A toy robot's left arm and hand are one rigid, hollow limb in two halves. Design the front half.

- Datum, mm: x out from the robot's midplane, y above the floor, z forward of the seam.
- The arm hangs from an acetal link, 4 thick and centred on the seam, with 4.7 holes at x/y 57.5/105.5 and 64.5/113. The link's shield has an outer radius of 13.65 at the seam, and less in front of it, round the shoulder axis at 47/124; the shoulder lies inside it.
- The rear half has seats for 2.3 x 8 tapping screws at 64.5/113 (socket floor z −3) and 64/80 (z −1).
- A separate hand back has a 3 mm peg on the seam at y 79, from x 72.8 to 75.9.
- The leg reaches x 50.9 from y 55 to 66, and 48.9 from there to y 90. Stay within x 90 and above y 55.
- It must look like a hand, though it grips nothing.
- A test pulls the hand down with 90 N at x 65. Yearly need: 200,000.

The 90 N pull has to reach the link through this thin shell. ABS, injection moulded with 1.5 mm walls, gives the toughness and the gloss, and everything but the gap between the fingers opens straight forward from the seam.

Two bosses end at z 2 to press on the link's face, but at 4.8 mm across they overlap the rims of its 4.7 mm holes by only 0.05 mm. From each a hollow stub runs on through a link hole: one takes the upper screw, the other only locates. They stand 10.3 mm apart, so they also stop the arm from turning on the link. Direct load is 45 N each and the offset of 4 mm adds about 35 N. At their angle these make 74 N on the screw's stub, or 6 MPa of shear on its 11.5 mm².

Bending is far worse. The link's middle lies 10.5 mm from the front wall, so if the screw's boss stood alone, 74 N would bend its 5.1 mm root with 780 N mm, or 61 MPa, and ABS yields at about 40 MPa. But the screw clamps the stub's end in the rear half's socket, which makes one post of 21 mm, held at both walls. Plain, it would bend with 74 × 21 / 8 = 194 N mm: 24 MPa in the 4.4 mm stub and 15 MPa at the root. A plain locating boss would stand alone, but bear only 33 N, or 27 MPa. So plain bosses would hold the pull only as long as the screw is tight.

Nor would they seat the link: rims of 0.05 mm are less than the play of the stubs in their holes. So an upright and a level rib run through each boss, 1 mm thick at the free edge, 14.8 mm long and ending at z 2. They give the link a proper face to rest on and, should the screw work loose, keep the bending at the root to about 17 MPa. The stub then bends only over the 2 mm from the link's middle to the ribs, with 74 × 2 = 148 N mm, or 18 MPa.

The lower screw closes the hand, with a 1 mm spigot that enters the rear half. The top is hollowed to radius 13.7 mm, 0.07 mm clear of the link's shield at the seam and more in front of it.

Thumb and fingers are moulded on; those on the seam are half fingers. The whole finger stands right in front of the half one, and a straight draw cannot free the gap of 1 to 2 mm between them. The mould needs a slide there, which pulls out 8 mm along the fingers. Half a 3.1 mm bore takes the hand back's peg. A raised panel and stripe decorate the forearm.

The model, in build123d:

```python
"""Left arm front."""

import math
from bisect import bisect
from functools import cache
from itertools import accumulate
from build123d import *

WALL = 1.5
DRAFT = 1.0
RIB_DRAFT, POST_DRAFT = 0.6, 0.9
FAR = 50  # beyond every shell
PILOT_D = 1.8
BOSS_D = 4.8
SPIGOT, STUB_D = 1.0, 4.4  # the end of a boss, which enters the opposite well
LIFT_X, LIFT_Y = 47, 124
FOREARM = [(89.5, 54.3, 76, 10.5, 10.5, 2.5), (97, 51, 78.4, 12, 12, 2.4), (104, 49.5, 79, 12.6, 12.6, 2.4), (110, 49, 77.4, 12.4, 12.4, 2.4),
           (116, 48.7, 74.5, 11.6, 11.6, 2.3), (122, 49, 70, 10, 10, 2.2), (130.5, 50, 65.5, 8, 8, 2.2)]
FOREARM_ENDS = ((3, "flat"), (5, "dome"))
ARM_PLATE = [(53, 116, 0), (53.3, 104), (55.5, 98.6), (61, 96.5), (70, 95.8), (85, 96.3, 0), (85, 136, 0), (53, 136, 0)]
ARM_STRIPE = [(57.5, 100.2, 0.8), (67, 100, 20), (75.3, 101.3, 1.5), (75, 109.2, 1.5), (66, 105.2, 20), (57.5, 103, 0.8)]
PALM = [(65.5, 57.5, 71.5, 9.5, 9.5, 2.6), (75, 53, 74.3, 10.5, 10.5, 2.6), (80, 51.7, 75.3, 10.6, 10.6, 2.5), (85, 53.3, 75.3, 9.8, 9.8, 2.4),
        (89, 56, 74.6, 8.5, 8.5, 2.3), (93, 58, 73.5, 7.3, 7.3, 2.3)]
PALM_ENDS = ((5, "dome"), None)
THUMB = ((56, 77.8), (50.8, 72.3), 2.9, 1.5)  # root, tip and their radii
FINGER = ((64.5, 69.3), (57.4, 64), 2.4, 1.6)
FINGER_PITCH = 5.4
LINK_T = 4
LIFT = (LIFT_X, LIFT_Y)
ARM_SEAT_R = 13.7
ARM_SCREWS = [(64.5, 113, -LINK_T / 2 - SPIGOT), (64, 80, -SPIGOT)]
LINK_PEG = (57.5, 105.5)  # a hollow peg beside the upper screw
LINK_RIB_T, LINK_RIB_L = 1, 14.8  # the link rests on ribs through both of these bosses
HAND_PEG_Y, HAND_PEG_D = 79, 3


def tan(degrees):
    return math.tan(math.radians(degrees))


def oblong(x0, x1, y0, y1, radius=0):
    return [(x0, y0, radius), (x1, y0, radius), (x1, y1, radius), (x0, y1, radius)]


def outline(points, grow=0.0, z=0.0):
    """A closed wire, grown outward. It runs smoothly through (x, y); (x, y, r) is a corner of that radius."""
    at = [Vector(p[0], p[1], z) for p in points]
    turn = math.copysign(1, sum(a.X * b.Y - a.Y * b.X for a, b in zip(at, at[1:] + at[:1])))
    ways = [(b - a).normalized() for a, b in zip(at, at[1:] + at[:1])]
    stops = []
    for k, (p, spot) in enumerate(zip(points, at)):
        come, go = ways[k - 1], ways[k]
        mitre = (come + go).cross(Vector(0, 0, turn)) / (1 + come.dot(go))
        spot += mitre * grow
        if len(p) > 2 and p[2]:
            convex = math.copysign(1, come.cross(go).Z * turn)
            radius, half = max(p[2] + convex * grow, 0.15), math.acos(come.dot(go)) / 2
            crest = spot + (go - come).normalized() * radius * (1 / math.cos(half) - 1)
            stops.append((spot - come * radius * math.tan(half), crest, spot + go * radius * math.tan(half)))
        else:
            stops.append((spot,) * (len(p) - 1))
    corners = [k for k, stop in enumerate(stops) if len(stop) > 1]
    if not corners:
        return Wire([Edge.make_spline([stop[0] for stop in stops], periodic=True)])
    edges = []
    for a, b in zip(corners, corners[1:] + [corners[0] + len(stops)]):
        if len(stops[a]) == 3:
            edges.append(Edge.make_three_point_arc(*stops[a]))
        run = [stops[a][-1], *(stops[k % len(stops)][0] for k in range(a + 1, b + 1))]
        edges.append(Edge.make_line(*run) if len(run) == 2 else Edge.make_spline(run))
    return Wire(edges)


def prism(points, z0, z1, grow=0.0, draft=DRAFT, true_at=None):
    """An outline drawn from z0 to z1; it narrows that way by the draft, and has its size at true_at."""
    first = grow + (abs(true_at - z0) * tan(draft) if true_at is not None else 0)
    if not draft:
        return Solid.extrude(Face(outline(points, grow, z0)), (0, 0, z1 - z0))
    return Solid.make_loft([outline(points, first, z0), outline(points, first - abs(z1 - z0) * tan(draft), z1)], ruled=True)


def post(x, y, d, z0, z1, draft=0.0):
    """A round post of diameter d at z0, which narrows toward z1 by the draft."""
    plane, long = Plane((x, y, z0), z_dir=(0, 0, z1 - z0)), abs(z1 - z0)
    return Solid.make_cone(d / 2, d / 2 - long * tan(draft), long, plane) if draft else Solid.make_cylinder(d / 2, long, plane)


def rib(x0, x1, y0, y1, z0, z1):
    """A rib with its free edge at z0, thicker toward its root."""
    return prism(oblong(x0, x1, y0, y1), z0, z1, draft=-RIB_DRAFT)


def spun(points, axis, side, whole=False):
    """A profile in the parting plane, turned half round to that side. Whole, it has its seam on the other side."""
    face = Face(outline(points))
    if (face.center() - axis.position).cross(axis.direction).Z * side > 0:
        axis = Axis(axis.position, -axis.direction)
    return Solid.revolve(face.rotate(axis, -90), 360, axis) if whole else Solid.revolve(face, 180, axis)


def joined(first, *others):
    return first.fuse(*others) if others else first


def common(a, b):
    solids = (a & b).solids()
    return solids[0] if len(solids) == 1 else Compound(solids)


def section(y, x0, x1, depth, n, side, lean, tilt, past):
    """Half a superellipse of fullness n at height y. Its flanks lean in by the draft, and its plane is tilted likewise."""
    x, half, lean = (x0 + x1) / 2, (x1 - x0) / 2, min(lean * depth, 0.3 * (x1 - x0))
    turns = [k * math.pi / 200 for k in range(201)]
    rise = [math.sin(t) ** (2 / n) if 0 < k < 200 else 0 for k, t in enumerate(turns)]
    high = [(depth + past) * r - past for r in rise]
    fine = [(x + (half - lean * r) * math.copysign(abs(math.cos(t)) ** (2 / n), math.cos(t)), y + tilt * h, side * h) for t, r, h in zip(turns, rise, high)]
    run = [0, *accumulate(math.dist(a, b) for a, b in zip(fine, fine[1:]))]
    spots = [(bisect(run, s := run[-1] * k / 12) - 1, s) for k in range(1, 12)]
    points = [fine[0], *(tuple(a + (b - a) * (s - run[i]) / (run[i + 1] - run[i]) for a, b in zip(fine[i], fine[i + 1])) for i, s in spots), fine[-1]]
    ways = [Vector(-lean, way * tilt * depth, way * side * depth).normalized() * (run[-1] / 12) for way in (1, -1)]
    return Wire([Edge.make_spline(points, ways, parameters=list(range(13)), scale=False), Edge.make_line(fine[-1], fine[0])])


def closed_end(row, depth, how):
    """Rows that close an end over that depth, as a dome or as a flat with an edge of that radius."""
    y, x0, x1, deep, n = row
    x, rows = (x0 + x1) / 2, []
    for f in (0.15, 0.3, 0.45, 0.6, 0.7, 0.8, 0.87, 0.93, 0.97):
        keep, edge = (f, 0) if how == "dome" else (1, abs(depth) * (1 - f))
        rows.append((y + depth * (1 - math.sqrt(1 - f * f)), x + (x0 - x) * keep + edge, x + (x1 - x) * keep - edge, deep * keep - edge, n))
    return rows


def even(rows, count):
    """Rows at even steps, on curves that pass through the given ones and never overshoot them."""
    steps = [math.hypot(b[0] - a[0], max(abs(v - u) for u, v in zip(a[1:4], b[1:4]))) for a, b in zip(rows, rows[1:])]
    rates = [[(v - u) / h for u, v in zip(a, b)] for a, b, h in zip(rows, rows[1:], steps)]
    slopes = [rates[0], *([2 * p * q / (p + q) if p * q > 0 else 0 for p, q in zip(a, b)] for a, b in zip(rates, rates[1:])), rates[-1]]
    out = []
    for i in range(count):
        s, k = i * sum(steps) / (count - 1), 0
        while k < len(steps) - 1 and s > steps[k]:
            s, k = s - steps[k], k + 1
        t, h = s / steps[k], steps[k]
        out.append([(1 + 2 * t) * (1 - t) ** 2 * a + t * (1 - t) ** 2 * h * p + t * t * (3 - 2 * t) * b + t * t * (t - 1) * h * q
                    for a, b, p, q in zip(rows[k], rows[k + 1], slopes[k], slopes[k + 1])])
    return out


def body(rows, ends, side, inset=0.0, past=0.0):
    return lofted(tuple(rows), ends, side, round(inset, 3), past)


@cache
def lofted(rows, ends, side, inset, past):
    """The half of a smooth body on that side, lofted upward through its rows. With inset it lies so far under the skin; it reaches past the parting plane by past."""
    rows = [(*r[:3], r[3] if side > 0 else r[4], r[5]) for r in rows]
    near = [(rows[max(k - 1, 0)], rows[min(k + 1, len(rows) - 1)]) for k in range(len(rows))]
    rows = [(r[0], *(r[i] + way * inset * math.hypot(1, (b[i] - a[i]) / (b[0] - a[0])) for i, way in ((1, 1), (2, -1), (3, -1))), r[4]) for r, (a, b) in zip(rows, near)]
    for way, how in zip((1, -1), ends):
        first, *rest = rows[::way]
        first = (first[0] + way * (inset if how else -abs(inset) / 2), *first[1:])
        rows = ((closed_end(first, way * max(how[0] - inset, 1), how[1]) if how else [first]) + rest)[::way]
    rows = even(rows, min(max(round((rows[-1][0] - rows[0][0]) / 3.5), 12), 22))
    near = [(rows[max(k - 1, 0)], rows[min(k + 1, len(rows) - 1)]) for k in range(len(rows))]
    steep = [min(math.hypot(1, max(abs(b[1] - a[1]), abs(b[2] - a[2])) / (b[0] - a[0])), 4) for a, b in near]
    tilts = [tan(1.2) * (1 - 2 * k / (len(rows) - 1)) for k in range(len(rows))]
    return Solid.make_loft([section(*r, side, tan(1.5) * s, t, past) for r, s, t in zip(rows, steep, tilts)])


def pad(skin, points, side, level, grow=0.0, draft=2.0):
    """A raised panel: what an outline cuts from a skin that stands proud. The outline has its size at the level of the skin."""
    return common(skin, prism(points, -3 * side, FAR * side, grow, draft, level * side))


def digit(root, tip, r0, r1, side, z=0.0):
    """A tapered finger with round ends; on the parting plane, half of one."""
    long = math.dist(root, tip)
    profile = [(-r0, 0, 0), (-0.7 * r0, 0.7 * r0), (0, r0), (long / 2, (r0 + r1) / 2 + 0.2), (long, r1), (long + 0.7 * r1, 0.7 * r1), (long + r1, 0, 0)]
    return Location((*root, z), math.degrees(math.atan2(tip[1] - root[1], tip[0] - root[0]))) * spun(profile, Axis.X, side, bool(z))


@cache
def arm_body(side, inset=0.0, past=0.0):
    return joined(body(FOREARM, FOREARM_ENDS, side, inset, past), body(PALM, PALM_ENDS, side, inset, past))


def arm_trim(side):
    plate = pad(body(FOREARM, FOREARM_ENDS, side, -0.6), ARM_PLATE, side, 11)
    stripe = common(body(FOREARM, FOREARM_ENDS, side, -1.1), prism(ARM_STRIPE, 3 * side, 16 * side, true_at=11 * side))
    return [plate, stripe, digit(*THUMB, side), digit(*FINGER, side), digit(*FINGER, side, FINGER_PITCH * side)]


def bosses(screws, side, shoulder=0.0, d=BOSS_D):
    """Screw bosses, to be left standing in a room."""
    return [post(x, y, d, max(meet, shoulder) * side, FAR * side, -POST_DRAFT) for x, y, meet in screws]


def stubs(screws, side, shoulder=0.0):
    """The ends of bosses that reach into the other shell."""
    return [post(x, y, STUB_D - 0.1, meet * side, (shoulder + 0.5) * side, -POST_DRAFT) for x, y, meet in screws if meet < shoulder]


def pilots(screws, side, deep, d=PILOT_D):
    return [post(x, y, d + 0.15, (meet - 1) * side, (meet + deep) * side, POST_DRAFT) for x, y, meet in screws]


def bore_x(y, d, x0, x1):
    return Solid.make_cylinder(d / 2, abs(x1 - x0), Plane((x0, y, 0), x_dir=(0, 1, 0), z_dir=(x1 - x0, 0, 0)).rotated((30, 0, 0)))


def arm_seat(side, grow=0.0):
    """The hollow in the arm's top that clears the shoulder."""
    return post(*LIFT, 2 * (ARM_SEAT_R + grow), -side, 20 * side, -DRAFT)


def hand_peg_hole(grow=0.0):
    return bore_x(HAND_PEG_Y, HAND_PEG_D + 0.1 + 2 * grow, 72, 78)


@cache
def make_left_arm_front():
    upper, lower = [ARM_SCREWS[0], (*LINK_PEG, -LINK_T / 2)], ARM_SCREWS[1:]
    thick, long = LINK_RIB_T / 2, LINK_RIB_L / 2
    ribs = [rib(x - a, x + a, y - b, y + b, LINK_T / 2, FAR) for x, y, _ in upper for a, b in ((thick, long), (long, thick))]  # upright and level
    with BuildPart() as shell:
        add([arm_body(1), *arm_trim(1)])
        add(arm_body(1, WALL, 1).cut(*bosses(upper, 1, LINK_T / 2), *bosses(lower, 1), *ribs), mode=Mode.SUBTRACT)
        add([*stubs(upper, 1, LINK_T / 2), *stubs(lower, 1)])
        add([arm_seat(1), hand_peg_hole(), *pilots(upper, 1, 11.5), *pilots(lower, 1, 9.5)], mode=Mode.SUBTRACT)
    return shell.part


result = make_left_arm_front()
```
